This frame end joins three rotor arms of a spray drone to two rails and floors its electronics bay. Datum: floor top, inner end; x outward, y across, z up, mm.
- Rails: inner faces y ±180, z −63 to −13, ending at x 73. M5 across at (x,z) (13.4,−19.5), (60,−19.5), (23.6,−56.5), (60,−56.5).
- Arm feet Ø58, six M5 on Ø36 (from down: nose 30°, sides 14° toward +x), Ø25 cable way, Ø4 dowel 25 from the centre (from down: nose 0°, sides 76° toward −x): nose (159.7,0,−46), facing 8° up; sides (114.3,±152.3,−41.6), facing 79° from x, 0.5° up. Metal nut plates 8 thick take these screws inside the walls: at the nose a Ø50 ring with ears to y ±27, at the sides backing angles 52 wide, from z −3.5 to −63.5.
- Lifting moments: nose 122, sides 190 N m. A metal brace under z −63.5 ties the side feet; M5 at (42,±156), (42,±166).
- 4 mm screws (x,±y,z): top cover, from below, (20,145,30), (140,98,30); belly (20,112,−78), (140,78,−78); pumps (20,55,−67), (140,60,−67); receiver (52,52,30). Board, M3: (102,48,6), (102,108,6).
- Inner wall: Ø20 trunks (±162,−36), Ø11 hoses (±162,−57). Leads cross the floor in a row at x 90, from y −96 to 96.
- The top cover seals on a gasket 7 wide, just inside the outline (1.5,±203), (158,±203), (174,±130).
- Spray below the floor. 1,000 yearly.

Three sloping arm pads and some twenty screw points in one piece call for a moulding, and 1,000 a year carries the tool. PA6-GF30 gives stiffness at low mass. The shape is a box 78 mm deep, open below, with 4 mm walls and a 3 mm deck.

Each side arm's 190 N m becomes about 3.0 kN of push in the deck, because the metal brace takes the pull 63 mm lower. A cross rib therefore runs from side to side, 22 mm deep in the middle and 62 mm deep at the walls. Two more ribs at y ±30 lead the nose arm's moment down its wall and back into the deck.

The screw towers are hollow, which avoids thick sections. Tabs 0.5 mm beyond the rails' ends locate them. The holes in the walls point many ways, so they are drilled in a jig after moulding. At the rails they are opened to 12 mm for metal sleeves, which spread the bolts' shear over more nylon.

The model, in CadQuery:

```python
"""Head carrier."""

import cadquery as cq
from math import cos, radians, sin, tan

RAIL_Y, RAIL_Z = 190, 618  # centre line of a rail
RAIL_W = 20
RAIL_H = 50
RAIL_L = 570
RAIL_OUT = RAIL_Y + RAIL_W / 2
RAIL_IN = RAIL_Y - RAIL_W / 2
BOLT_Z, END_BOLT_X = 18.5, 272  # bolt rows above and below the rail's middle
SLEEVE_SEAT = 12
BAY, DECK_Z = 212, 656  # the head is measured from the bay's end and the deck's top, with x outward
DECK_Y, DECK_T, EAVE_Y = 203, 3, 143
CARRIER_H, CARRIER_WALL, STEP_X = 78, 4, 78
RIB_T, RIB_H, CROSS_RIB_Y = 3.5, 22, 30
END_GUSSETS = {3.7: 17.5, 11: 19, 20: 24}  # depths, by place across the pad
BUTTRESSES = (-21, -3, 5, 13, 22)
BRACE_Z = -63.5
WING_X = 42
WING_SCREW_Y = (156, 166)
WING_INSERT_L = 8
ANGLE_W = 52
LEDGE_H = 9
TOWER_D, TOWER_H, BRACKET_Z = 15, 30, -67
HEAD_TOWERS = [(20, 145), (140, 98)]
BELLY_TOWERS = [(20, 112), (140, 78)]
PUMP_TOWERS = [(20, 55), (140, 60)]
RECEIVER_TOWERS = [(52, 52)]
TRUNK_Y, TRUNK_Z, TRUNK_D, HOSE_Z, HOSE_HOLE = 162, -36, 20, -57, 11
CLEAR = {3: 3.4, 4: 4.5, 5: 5.5}  # clearance holes, ISO 273 medium
HEAD_PLAN = [(174, 130), (158, DECK_Y), (1.5, DECK_Y)]  # half outlines
END_PIN = (443, 0, 620)
END_RISE = 8
SIDE_PIN = (340, 223, 615)
SIDE_RISE = 0.5
SWEEP = 11
FOLD_TILT = 14
ROOT_BACK = -72
ROOT_PCD = 36
ROOT_SCREW_COUNT = 6
PILOT_D = 25
LIMITER_D = 8
RING_T = 8
DOWEL_D = 4
DOWEL_X = 25
LEG_X = 208
LEG_RAKE = 15.5
SOCKET_BOLT = 22.5
BOARD_Z = 6
SIGNAL_BOARD_X = 114.5
SIGNAL_HOLES = [(-12.5, 48), (-12.5, 108)]
HEAD_SLOT_X = 90
ORIGIN = [(0, 0)]
ALONG_X = "YZ"  # sketch in y, z
ALONG_Y = "ZX"  # sketch in z, x
SIDES = (1, -1)
X, Y, Z = (1, 0, 0), (0, 1, 0), (0, 0, 1)


def slope(angle):
    return tan(radians(angle))


def polar(r, angle):
    return r * cos(radians(angle)), r * sin(radians(angle))


def circle_of(r, count, first=45):
    return [polar(r, first + 360 * k / count) for k in range(count)]


def rect(x0, x1, y0, y1):
    return [(x0, y0), (x1, y0), (x1, y1), (x0, y1)]


def both(half):
    """Points on the +y side, followed by their mirror images."""
    return [*half, *((x, -y) for x, y in reversed(half))]


def at(x, y, z=0):
    return cq.Location((x, y, z))


def turn(axis, angle):
    return cq.Location((0, 0, 0), axis, angle)


def shrunk(points, by):
    """The polygon with every side moved inward."""
    corners = [cq.Vector(x, y, 0) for x, y in points]
    following = corners[1:] + corners[:1]
    sides = [(b - a).normalized() for a, b in zip(corners, following)]
    sense = 1 if sum(a.cross(b).z for a, b in zip(corners, following)) > 0 else -1
    inward = [cq.Vector(-s.y, s.x, 0) * sense for s in sides]
    moved = [c + (inward[k - 1] + inward[k]) * (by / (1 + inward[k - 1].dot(inward[k]))) for k, c in enumerate(corners)]
    return [(p.x, p.y) for p in moved]


def outline(points, r=0):
    sketch = cq.Sketch().polygon([*points, points[0]])
    return sketch.vertices().fillet(r).reset() if r else sketch


def slab(points, z0, z1, draft=0, r=0, on="XY"):
    """Extrudes an outline with corners r from z0 to z1; it narrows on the way by the draft."""
    base = cq.Workplane(on).workplane(offset=z0)
    start = outline(points, r)
    if not draft:
        return base.placeSketch(start).extrude(z1 - z0)
    end = outline(shrunk(points, abs(z1 - z0) * slope(draft)), r)
    return base.placeSketch(start, end.moved(at(0, 0, z1 - z0))).loft(ruled=True)


def post(d, z0, z1, places=ORIGIN, draft=0, on=cq.Location()):
    """Round posts, or the tools for bores, from z0 to z1 at each place."""
    h, foot, way = abs(z1 - z0), cq.Vector(0, 0, z0), cq.Vector(0, 0, 1 if z1 > z0 else -1)
    if draft:
        pin = cq.Solid.makeCone(d / 2, d / 2 - h * slope(draft), h, foot, way)
    else:
        pin = cq.Solid.makeCylinder(d / 2, h, foot, way)
    return cq.Workplane("XY").newObject([pin.moved(on * at(x, y)) for x, y in places])


def beyond(point, bearing, rise, inset=0):
    """All that lies outside the plane through a point whose normal has that bearing from +x and that rise."""
    facet = at(*point) * turn(Z, bearing) * turn(Y, 90 - rise) * at(0, 0, -inset)
    return cq.Solid.makeBox(3000, 3000, 2000, cq.Vector(-1500, -1500, 0)).moved(facet)


def hewn(facets, inset=0):
    """The body inside the facets (point, bearing, rise) and their mirror images in y."""
    body = cq.Workplane("XY").box(1000, 1000, 1000)
    for (x, y, z), bearing, rise in facets:
        for side in SIDES if bearing % 180 else (1,):
            body = body.cut(beyond((x, side * y, z), side * bearing, rise, inset))
    return body


def rib(profile, place, on):
    """A drafted rib under a deck: a profile of (place along it, depth), across the normal of the plane."""
    ends, depth = [p[0] for p in profile], min(p[1] for p in profile)
    half, tip = RIB_T / 2, RIB_T / 2 + depth * slope(0.5)
    wedge = [(place - half, 0), (place - tip, depth), (place + tip, depth), (place + half, 0)]
    across = ALONG_Y if on == ALONG_X else ALONG_X
    if on == ALONG_X:
        wedge = [(z, x) for x, z in wedge]
    else:
        profile = [(z, x) for x, z in profile]
    web = slab(profile, place - RIB_T, place + RIB_T, on=on)
    return web.intersect(slab(wedge, min(ends) - 1, max(ends) + 1, on=across))


def side_arm(side):
    x, y, z = SIDE_PIN
    return at(x - BAY, side * y, z - DECK_Z) * turn(Z, side * (90 - SWEEP)) * turn(Y, -SIDE_RISE)


END_ARM = at(END_PIN[0] - BAY, END_PIN[1], END_PIN[2] - DECK_Z) * turn(Y, -END_RISE)
HINGES = [arm * turn(X, roll) * turn(Y, 90) for arm, roll in (
    (END_ARM, 0), (side_arm(1), 90 - FOLD_TILT), (side_arm(-1), FOLD_TILT - 90))]
ROOT_SCREWS = circle_of(ROOT_PCD / 2, ROOT_SCREW_COUNT, 30)
END_PAD = (END_ARM * at(ROOT_BACK, 0)).toTuple()[0]
SIDE_PAD = (side_arm(1) * at(ROOT_BACK, 0)).toTuple()[0]
SOCKET_BOLTS = [(LEG_X - z * slope(LEG_RAKE) + x, z) for x in (-SOCKET_BOLT, SOCKET_BOLT) for z in (-BOLT_Z, BOLT_Z)]
END_BOLTS = [(END_BOLT_X, z) for z in (-BOLT_Z, BOLT_Z)]
CARRIER_HOLES = [(x - BAY, RAIL_Z + z - DECK_Z) for x, z in SOCKET_BOLTS + END_BOLTS if x > BAY]
SIGNAL_POSTS = [(SIGNAL_BOARD_X + x, y) for x, y in both(SIGNAL_HOLES)]


def carrier_form(inset):
    """The carrier's box, or the room in it: wide between the rails, narrower between the side arms' pads."""
    lean = 0.5 if inset else 0
    shared = [((0, 0, -CARRIER_H), 180, 1), ((0, 0, -CARRIER_H - 2 * inset), 0, -90), ((0, 0, inset - DECK_T if inset else 0), 0, 90)]
    wide = hewn([*shared, ((0, RAIL_IN, -CARRIER_H / 2), 90, lean), ((STEP_X, RAIL_IN, -CARRIER_H / 2), 1, lean)], inset)
    narrow = hewn([*shared, (SIDE_PAD, 90 - SWEEP, SIDE_RISE), (END_PAD, 0, END_RISE)], inset)
    return wide.union(narrow)


def tower(body, places, z, hole, plug):
    """Hollow posts from the deck up or down to z, cored from the deck's other side; their ends hold a screw or an insert."""
    foot, mouth, way = (0, -DECK_T, 1) if z > 0 else (-DECK_T, 0, -1)
    return (
        body.union(post(TOWER_D, foot, z, both(places), 1))
        .cut(post(TOWER_D - 4.4, mouth, z - way * plug, both(places), 1))
        .cut(post(hole, z, z - way * plug, both(places)))
    )


def side_ledge(side):
    """Buttressed ledge under the deck, on which the top of a backing angle bears."""
    x = -CARRIER_WALL - RING_T - RIB_T / 2 - 0.4
    ledge = rib(rect(-ANGLE_W / 2, ANGLE_W / 2, -LEDGE_H, -1), x, ALONG_X)
    for y in BUTTRESSES:
        ledge = ledge.union(rib([(x, -1), (x, 0.2 - LEDGE_H), (x - 10, 0.2 - LEDGE_H), (x - 34, -1)], side * y, ALONG_Y))
    # on the deck above a side arm's pad, with x along the arm
    return ledge.rotate((0, 0, 0), (0, 0, 1), side * (90 - SWEEP)).translate((SIDE_PAD[0], side * SIDE_PAD[1], 0))


def wing_boss(body, side):
    """Hollow pier on a side wall, between the rail's bolts, with two inserts for a wing of the cross brace."""
    (inner, outer), half, wall, floor = WING_SCREW_Y, TOWER_D / 2, RAIL_IN - CARRIER_WALL, BRACE_Z + WING_INSERT_L + 1
    return (
        body.union(slab(rect(WING_X - half, WING_X + half, side * (inner - half), side * (RAIL_IN - 0.5)), -DECK_T, BRACE_Z, 1, 2))
        .cut(slab(rect(WING_X - 4.5, WING_X + 4.5, side * (inner - 4.5), side * (wall + 0.8)), 0, floor, 1, 1))
        .cut(slab(rect(WING_X - 3.4, WING_X + 3.4, side * (outer + 5.6), side * (wall - 0.3)), floor, BRACE_Z + CARRIER_WALL, 1, 1))
        .cut(post(6, BRACE_Z, floor, [(WING_X, side * y) for y in WING_SCREW_Y]))  # M5 inserts
    )


def carrier(plan, towers, board_posts):
    """Ribbed box, open below, that carries three arms; its deck is the floor of the electronics bay."""
    box = slab(both(plan), -DECK_T, 0, r=5)
    for side in SIDES:  # the drafted underside of the deck where it overhangs
        box = box.cut(beyond((0, side * EAVE_Y, -DECK_T), side * 90, -89.4))
    box = box.union(carrier_form(0)).cut(carrier_form(CARRIER_WALL))
    for side in SIDES:  # stops for the rails' ends
        stop = rect(RAIL_Z - RAIL_H / 2 - DECK_Z, -1, RAIL_L / 2 - BAY + 0.5, STEP_X - 0.5)
        box = box.union(slab(stop, side * (RAIL_IN - 1), side * RAIL_OUT, 1, on=ALONG_Y))
    # ribs and gussets lead the arms' moments into the deck
    span = [(158, -1), (158, BRACE_Z + 1), (144, BRACE_Z + 1), (112, -RIB_H)]
    box = box.union(rib([*span, *((-y, z) for y, z in reversed(span))], STEP_X - 1.8, ALONG_X))
    for side in SIDES:
        box = box.union(rib([(3, -1), (3, -RIB_H), (24, -RIB_H), (104, -40), (152, -68), (163, -77), (151.5, -1)], side * CROSS_RIB_Y, ALONG_Y))
        box = box.union(side_ledge(side))
        box = wing_boss(box, side)
        for y, depth in END_GUSSETS.items():
            box = box.union(rib([(151.5, -1), (154.5, -depth), (142, -depth), (122, -1)], side * y, ALONG_Y))
    box = tower(box, towers, TOWER_H, CLEAR[4], 3)
    box = tower(box, BELLY_TOWERS, -CARRIER_H, 5, 9)
    return box.union(post(8, 0, BOARD_Z, board_posts, 1)).cut(post(4, -DECK_T, BOARD_Z, board_posts))


def head_moulding():
    head = carrier(HEAD_PLAN, HEAD_TOWERS, SIGNAL_POSTS)
    head = tower(head, PUMP_TOWERS, BRACKET_Z, 5, 9)
    head = tower(head, RECEIVER_TOWERS, TOWER_H, 5, 9)
    for y0, y1 in ((-101, -33), (-27, 27), (33, 101)):  # ways for the leads
        head = head.cut(slab(rect(HEAD_SLOT_X - 6, HEAD_SLOT_X + 6, y0, y1), -DECK_T, 0, r=3))
    return head


def wall_holes():
    """(diameter, places, face) of the holes through a carrier's walls."""
    pads = [hinge * at(0, 0, ROOT_BACK) for hinge in HINGES]  # the faces on which the hinge roots stand
    back = at(-0.1, 0) * turn(Z, -90) * turn(X, 90)
    return [*((d, places, pad) for pad in pads for d, places in ((PILOT_D, ORIGIN), (LIMITER_D, ROOT_SCREWS), (DOWEL_D, [(DOWEL_X, 0)]))),
            *((SLEEVE_SEAT, ORIGIN, at(x, side * RAIL_IN, z) * turn(X, -side * 90)) for side in SIDES for x, z in CARRIER_HOLES),
            *((d, [(side * TRUNK_Y, z) for side in SIDES], back) for d, z in ((TRUNK_D, TRUNK_Z), (HOSE_HOLE, HOSE_Z)))]


piece = head_moulding()
for d, places, face in wall_holes():
    piece = piece.cut(post(d, 1, -CARRIER_WALL - 1.5, places, on=face))

result = piece
```
